Design the left half of a toy robot's gearbox. Positions are (back, up) from the 3 mm drive axle; x runs left from the split. A 7 mm crank journal turns at (0, 20); its gear, 21.4 mm across, has a hub to x 7, and the crank's web starts at x 11.6. Fixed 2 mm gear pins at (-12.5, 0) and (-20.2, 9.85) end at x 11.5; their gears reach x 9.3. The first pin's gear, 20.6 mm across, spans x 6.2 to 9.3. The axle's gear ends at x 5.6. The motor, at (-30.2, 9.85), has a 6 mm boss at x 0 and a 5.2 mm pinion to x 10.4, meshing with the second pin's gear. A 2 mm roller pin at (-36, -10) ends at x 7; its roller, 8 mm across, reaches x 3.5. The other half has 4.4 mm screw bosses at (-27, -7.4), (-16.6, 22.2) and (12.6, 10). The wheel starts at x 31.5. The chassis wall, x 29.3 to 30.6, has a slot round the axle, 6.2 mm high, that runs forward from a round end 4.1 mm behind the axle's centre, and a 3.1 mm hole at (-14, 15). Wheel load is 17 N, axle torque 103 mN m. 200,000 a year; damp rooms.

Gear centres must hold in damp rooms, and a steel axle runs in the wall. Glass-filled nylon swells little and wears well enough to be the bearing, so one injection moulding needs no bushes.

The motor's boss sits in a 6.06 mm bore, which sets its 10 mm distance from the gear pin's seat at this end. That nose is cut open toward the gear and capped 1 mm beyond the pinion's end.

The axle bore is 3.1 mm at x 10.6 and widens both ways by draft, so the bearing is short and close to the gear. A boss ends 0.2 mm from the axle gear. It is only half round, because the neighbouring gear's rim passes 2.2 mm from the axle's centre.

An oval sleeve covers the axle to x 31.0, 0.5 mm short of the wheel, and with a stepped post it locates the box in the chassis wall. The main wall is 1.3 mm, and the gear pins sit in blind 2.04 mm seats.

CAD program (build123d, mm):

```python
"""Gearbox left. x is the brief's; y runs back and z up, with the axle at y 14, z 14."""

from functools import cache
from math import acos, atan2, cos, degrees, dist, radians, sin, tan
from build123d import *

LEFT = 1
RIGHT = -1
THIN_WALL = 1.3
DRAFT = 0.7
CORE_DRAFT = 0.55
PLAY = 0.2
CLEAR_D = 2.5
BOSS_D = 4.4
WELL_D = 5
WELL_WALL = 1.2
SPIGOT = 0.8
SCREW_SEAT = 2.2
BELLY_X = 30.6
CHASSIS_POST_Z = 29
MODULE = 0.5
MOTOR_TEETH, FIRST_TEETH, PINION_TEETH, WHEEL_TEETH = 8, 32, 10, 40
WHEEL_D = 28
WHEEL_W = 7
TRACK = 70
AXLE = (14, WHEEL_D / 2)
AXLE_D = 3
AXLE_LENGTH = 82
AXLE_COLLAR_X = (-4, -3)
AXLE_SLEEVE = (8, 6)
BEARING_X = 10.6
BEARING_PLAY = 0.1
END_GAP = 0.5
PIN_SEAT = 2.04
GEAR_PIN = 16
GEAR_PIN_X = -4.5
ROLLER_PIN = 14
ROLLER = (-22, 4)
ROLLER_W = 7
CASE_HALF, FIRST_GEAR_ANGLE, CASE_SCREWS = 10, 128, [(-13, 6.6), (-2.6, 36.2), (26.6, 24)]
FIRST_GEAR_X = (2.8, 5.3, 9.3)
SECOND_GEAR_X = (1, 6.2, 9.3)
AXLE_GEAR_X = (1.8, 5.6)
MOTOR_D = 20
MOTOR_FLATS = 15
MOTOR_LENGTH = 25
MOTOR_BOSS_D = 6
NOSE_D, NOSE_DEPTH = 9, 11.4  # the motor's seat, with room for the pinion's gate mark and the rotor's end float
HOLD_BACK_X = (31.2, 33.3)
CRANK_JOURNAL_D = 7
CRANK_HUB_X = 7


def slope(angle):
    return tan(radians(angle))


def polar(radius, angle, centre=(0, 0)):
    return (centre[0] + radius * cos(radians(angle)), centre[1] + radius * sin(radians(angle)))


def bearing(a, b):
    return degrees(atan2(b[1] - a[1], b[0] - a[0]))


def box(x0, x1, y0, y1):
    return [(x0, y0), (x1, y0), (x1, y1), (x0, y1)]


def shrunk(points, by):
    """The polygon with each side moved inward."""
    ring = list(zip(points[-1:] + points[:-1], points, points[1:] + points[:1]))
    way = 1 if sum(b[0] * c[1] - c[0] * b[1] for _, b, c in ring) > 0 else -1
    out = []
    for a, b, c in ring:
        before, turn = bearing(a, b), (bearing(b, c) - bearing(a, b) + 180) % 360 - 180
        out.append(polar(way * by / cos(radians(turn / 2)), before + turn / 2 + 90, b))
    return out


def between(first, second, plane, start, end):
    return Solid.make_loft([plane.offset(start) * first, plane.offset(end) * second], ruled=True)


def prism(points, plane, start, end, draft=0, inset=0):
    """A polygon on the plane, from start to end along its normal, narrowing by the draft."""
    first, second = (Wire.make_polygon(shrunk(points, inset + by)) for by in (0, abs(end - start) * slope(draft)))
    return between(first, second, plane, start, end)


def belt(circles, inset=0):
    """The outline that a belt takes round circles (x, y, r) listed anticlockwise."""
    rings = [((x, y), r - inset) for x, y, r in circles]
    pairs = list(zip(rings, rings[1:] + rings[:1]))
    leave = [bearing(a, b) - degrees(acos((ra - rb) / dist(a, b))) for (a, ra), (b, rb) in pairs]
    edges = []
    for k, ((a, ra), (b, rb)) in enumerate(pairs):
        wrap = (leave[k] - leave[k - 1]) % 360
        edges.append(Edge.make_three_point_arc(*(polar(ra, leave[k] - wrap * part, a) for part in (1, 0.5, 0))))
        edges.append(Edge.make_line(polar(ra, leave[k], a), polar(rb, leave[k], b)))
    return Wire(edges)


def plate(circles, plane, start, end, draft=0, inset=0):
    """A round-cornered prism, narrowing by the draft."""
    return between(belt(circles, inset), belt(circles, inset + abs(end - start) * slope(draft)), plane, start, end)


def post(at, plane, start, end, d, draft=0):
    """A round post or hole at a point of the plane, d across at start and narrowing by the draft."""
    seat = Plane(plane.from_local_coords((*at, start)), x_dir=plane.x_dir, z_dir=plane.z_dir * (1 if end > start else -1))
    length = abs(end - start)
    return Solid.make_cone(d / 2, d / 2 - length * slope(draft), length, seat) if draft else Solid.make_cylinder(d / 2, length, seat)


def joined(*bodies):
    return Part() + list(bodies)


def common(body, *tools):
    """What the body shares with each of the tools, as a list of solids."""
    return [solid for tool in tools for solid in (body & tool).solids()]


def well_tubes(points, plane, way, inside):
    return common(inside, *(post(p, plane, 0, way * 45, WELL_D + 2 * WELL_WALL, -CORE_DRAFT) for p in points))


def wells(points, plane, way):
    return [post(p, plane, way * SCREW_SEAT, way * 50, WELL_D, -CORE_DRAFT) for p in points]


def screw_ways(points, plane, way):
    return [post(p, plane, -way, way * height, d) for p in points for height, d in ((SPIGOT, BOSS_D + 0.1), (SCREW_SEAT + 1, CLEAR_D))]


def axle_sleeve(grow):
    """The oval section of the gearbox's sleeves round the axle."""
    length, height = AXLE_SLEEVE
    return [(AXLE[0] + way * (length - height) / 2, AXLE[1], height / 2 + grow) for way in (-1, 1)]


def centres(a, b):
    return MODULE * (a + b) / 2


CRANK = polar(centres(WHEEL_TEETH, WHEEL_TEETH), 90, AXLE)
SECOND = polar(centres(PINION_TEETH, WHEEL_TEETH), 180, AXLE)
FIRST = polar(centres(PINION_TEETH, WHEEL_TEETH), FIRST_GEAR_ANGLE, SECOND)
MOTOR = polar(centres(MOTOR_TEETH, FIRST_TEETH), 180, FIRST)
CASE_OUTLINE = [(*AXLE, 12.1), (*CASE_SCREWS[2], 4.8), (*CRANK, 12.6), (MOTOR[0] - 3.9, MOTOR[1] + 5.1, 5.5), (ROLLER[0], 5.5, 3.6)]
CASE_SIDE, WHEEL_X, AXLE_END = CASE_HALF + THIN_WALL, (TRACK - WHEEL_W) / 2, AXLE_LENGTH / 2


def can(start, end, grow=0, draft=0):
    """The motor's section, round with two flats, on the gearbox's side plane."""
    flats = box(MOTOR[0] - MOTOR_FLATS / 2, MOTOR[0] + MOTOR_FLATS / 2, 0, 50)
    return common(post(MOTOR, Plane.YZ, start, end, MOTOR_D + 2 * grow, draft), prism(flats, Plane.YZ, start, end, draft, -grow))[0]


@cache
def case_skin(side, inset=0):
    case = plate(CASE_OUTLINE, Plane.YZ, -side * bool(inset), side * (CASE_SIDE - inset), DRAFT, inset)
    return case if side == LEFT else joined(case, can(-2, -MOTOR_LENGTH - 0.1 - THIN_WALL + inset, 0.35 + THIN_WALL - inset, CORE_DRAFT))


def case_room(side):
    rooms = [case_skin(side, THIN_WALL), prism(box(-28, ROLLER[0] + 4.6, 0, 8.8), Plane.YZ, -side, side * (ROLLER_W / 2 + 0.3), DRAFT)]
    return rooms + [can(3, -MOTOR_LENGTH - 0.1, 0.37, CORE_DRAFT)] * (side == RIGHT)


def case_bores(side):
    """Bearings of the axle and of the crank, both in the wall; the seat of the roller's pin; the core of the post."""
    bores = [(AXLE, BEARING_X, AXLE_D + BEARING_PLAY), (CRANK, CASE_SIDE, CRANK_JOURNAL_D + PLAY), (ROLLER, ROLLER_PIN / 2 + 0.1, PIN_SEAT)]
    return [post(at, Plane.YZ, side * end, 0, d, -CORE_DRAFT) for at, end, d in bores] + [post((0, CHASSIS_POST_Z), Plane.YZ, side * 9.5, side * 22, 3.4, 3)]


def sleeve_bore(side):
    return post(AXLE, Plane.YZ, side * BEARING_X, side * AXLE_END, AXLE_D + BEARING_PLAY, -CORE_DRAFT)


def case_half(side):
    """What both halves share: the tray, and the bearings of crank, axle, gear pins and roller."""
    along = lambda at, start, end, d, draft=0: post(at, Plane.YZ, side * start, side * end, d, draft)
    thrust = {FIRST: FIRST_GEAR_X[2] + PLAY, SECOND: FIRST_GEAR_X[2] + PLAY} if side == LEFT else {FIRST: PLAY - FIRST_GEAR_X[0], SECOND: PLAY - SECOND_GEAR_X[0]}
    pin_end = GEAR_PIN_X + GEAR_PIN if side == LEFT else -GEAR_PIN_X
    sleeve_end, axle_stop = (WHEEL_X - END_GAP, AXLE_GEAR_X[1] + PLAY) if side == LEFT else (HOLD_BACK_X[0], PLAY - AXLE_COLLAR_X[0])
    with BuildPart() as half:
        add(case_skin(side))
        add(case_room(side), mode=Mode.SUBTRACT)
        add([along(CRANK, CASE_HALF + 0.5, CRANK_HUB_X + 1, CRANK_JOURNAL_D + 2.8, DRAFT), plate(axle_sleeve(0.2), Plane.YZ, side * (CASE_HALF + 0.5), side * sleeve_end, CORE_DRAFT),
             along((0, CHASSIS_POST_Z), CASE_HALF + 0.5, BELLY_X - THIN_WALL - 0.1, 6.4, 3), along((0, CHASSIS_POST_Z), 25, BELLY_X - 0.1, 3)])
        add(common(case_skin(side, THIN_WALL / 2), along(ROLLER, ROLLER_W / 2 + 0.3, CASE_SIDE, 5.2, -DRAFT)))
        add([along(at, end, CASE_HALF + 0.5, 4, -CORE_DRAFT) for at, end in thrust.items()])
        boss = along(AXLE, axle_stop, CASE_HALF + 0.5, 6, -CORE_DRAFT)  # the two bosses set the axle's end float; the left one makes room for the gear on the pin at SECOND
        add(common(boss, prism(box(AXLE[0], 30, 0, 30), Plane.YZ, 12, 0, CORE_DRAFT)) if side == LEFT else boss)
        if side == LEFT:
            add([along(at, CASE_HALF + 0.5, pin_end + 1.2, 4.4) for at in thrust])
        add([*case_bores(side), sleeve_bore(side), *(along(at, pin_end + 0.05, -5, PIN_SEAT, -CORE_DRAFT) for at in thrust)], mode=Mode.SUBTRACT)
    return half.part


def nose_bore():
    return post(MOTOR, Plane.YZ, 0, NOSE_DEPTH, MOTOR_BOSS_D + 0.06, CORE_DRAFT)


@cache
def make_gearbox_left():
    nose = post(MOTOR, Plane.YZ, 0, CASE_HALF + 0.5, NOSE_D, -CORE_DRAFT) - post(FIRST, Plane.YZ, -1, 12, 18, CORE_DRAFT)
    cap = post(MOTOR, Plane.YZ, CASE_HALF + 0.5, NOSE_DEPTH + THIN_WALL, NOSE_D, DRAFT)
    with BuildPart() as case:
        add(case_half(LEFT))
        add([nose, cap, *well_tubes(CASE_SCREWS, Plane.YZ, 1, case_skin(LEFT, THIN_WALL / 2))])
        add([nose_bore(), *wells(CASE_SCREWS, Plane.YZ, 1)], mode=Mode.SUBTRACT)
        add(screw_ways(CASE_SCREWS, Plane.YZ, 1), mode=Mode.SUBTRACT)
    return case.part


result = make_gearbox_left()
```
